The hollow shaft on which a water monitor's gun tilts also carries the water, through a 54 mm bore at up to 16 bar. Heights are in mm from the housing's underside. Two bearings, 70 x 86 x 8, sit at 13 to 21 and 43 to 51; a worm wheel between them, bore 70 with an 8 mm key, turns the shaft with up to 140 N·m. A 1 mm shim lies on the upper bearing. Seals run in bores of 75.8 (0 to 12), 70.2 (59.5 to 69) and 64.8 (71 to 77). The gun's elbow bolts on at -13 with four M6 on a 106 circle, 60 and 120 degrees to either side of the key. Two M8 stop screws, 210 degrees apart on a 104 circle, face the housing, at 145 and 355 degrees from the key, anticlockwise from above. The jet pushes across the axis with 1.5 kN at -25. Sixty a year.

Bearings, wheel and seals all slide on from one end, so the diameters step down from a 122 mm flange: 75.5, 70, then 64.5. That suits turning from a sawn slug of 6061-T6. Hard anodising gives the seals a hard surface in wet service.

Water pressure on the 64.8 mm seal pushes the shaft out with 5.3 kN. A circlip above the shim takes it; its groove, 1.5 mm deep, sees 16 MPa. Three O-ring grooves keep out dirt, hold the grease and seal the water. Under the water's groove the wall is 3 mm, and 16 bar makes 14 MPa there.

At 140 N·m the key pushes with 4 kN. On 12 mm of straight flank, 3.8 mm high at the slot's edge, that is 88 MPa, well under the alloy's 276 MPa yield. The flange is 11 mm thick and tapped through for elbow and stop screws, and its face is recessed for an O-ring.

The model, in CadQuery:

```python
"""Tilt spigot."""

import math
import cadquery as cq

PAN_RANGE = (-330, 0)
TILT_RANGE = (-40, 80)
SWIVEL_X = 25
BORE = 54
SPIGOT_D = 70
LID_H = 80
WORM_Z = 32
WHEEL_W = 20
STOP_CIRCLE = 104
STOP_FROM = 105
SPIGOT_TOP = -2
ELBOW_FACE = 12
ELBOW_FLANGE = 122
ELBOW_CIRCLE = 106
ELBOW_ANGLES = (60, 120, -60, -120)


def polar(d, angle):
    return d / 2 * math.cos(math.radians(angle)), d / 2 * math.sin(math.radians(angle))


WHEEL_Z, SPIGOT_KEYWAY = (WORM_Z - 11, WORM_Z + 11), (8, WHEEL_W, 4)
TILT_FOOT = ELBOW_FACE - SWIVEL_X
STOP_TO = STOP_FROM + PAN_RANGE[1] - PAN_RANGE[0]
STOP_PINS = [polar(STOP_CIRCLE, a) for a in (STOP_FROM - TILT_RANGE[0], STOP_TO - TILT_RANGE[1])]
SWIVEL_RINGS = {"dirt": (71, 3), "grease": (65.4, 59.5), "water": (60, 71)}  # the O-rings' grooves: diameter, and where they begin
GROOVE_W = 4.15
RACE_W = 8
RACE_SHOULDER = 75.5
SHIM_T = 1
RACE_Z = WHEEL_Z[0] - RACE_W, WHEEL_Z[1] + RACE_W


def groove(d, floor, low):
    return [(d, low), (floor, low), (floor, low + GROOVE_W), (d, low + GROOVE_W)]


clip, seat, land = RACE_Z[1] + SHIM_T - 0.15, SPIGOT_D - 0.01, 64.5

# Half section: (diameter, z), from the bore outward and up
section = [
    (BORE, TILT_FOOT + 2.4),
    (66, TILT_FOOT + 2.4),
    (66, TILT_FOOT),
    (ELBOW_FLANGE - 2, TILT_FOOT),
    (ELBOW_FLANGE, TILT_FOOT + 1),
    (ELBOW_FLANGE, SPIGOT_TOP - 1),
    (ELBOW_FLANGE - 2, SPIGOT_TOP),
    (RACE_SHOULDER, SPIGOT_TOP),
    *groove(RACE_SHOULDER, *SWIVEL_RINGS["dirt"]),
    (RACE_SHOULDER, RACE_Z[0]),
    (seat, RACE_Z[0]),
    (seat, clip),
    (67, clip),
    (67, clip + 2.65),
    (seat, clip + 2.65),
    *groove(seat, *SWIVEL_RINGS["grease"]),
    (seat, 65.5 - 0.6),
    (seat - 1.2, 65.5),
    (land, 65.5),
    *groove(land, *SWIVEL_RINGS["water"]),
    (land, LID_H - 3),
    (land - 2, LID_H - 2),
    (BORE, LID_H - 2),
]

width, length, depth = SPIGOT_KEYWAY

result = (
    cq.Workplane("XZ")
    .polyline([(d / 2, z) for d, z in section])
    .close()
    .revolve(360, (0, 0, 0), (0, 1, 0))
    # keyway
    .copyWorkplane(cq.Workplane("YZ", origin=(SPIGOT_D / 2, 0, WORM_Z)))
    .slot2D(length, width, 90)
    .cutBlind(-depth)
    .copyWorkplane(cq.Workplane("XY", origin=(0, 0, SPIGOT_TOP)))
    .pushPoints([polar(ELBOW_CIRCLE, a) for a in ELBOW_ANGLES])
    .circle(6 / 2)  # M6
    .cutBlind(TILT_FOOT - SPIGOT_TOP)
    .copyWorkplane(cq.Workplane("XY", origin=(0, 0, SPIGOT_TOP)))
    .pushPoints(STOP_PINS)
    .circle(8 / 2)  # M8
    .cutBlind(TILT_FOOT - SPIGOT_TOP)
)
```
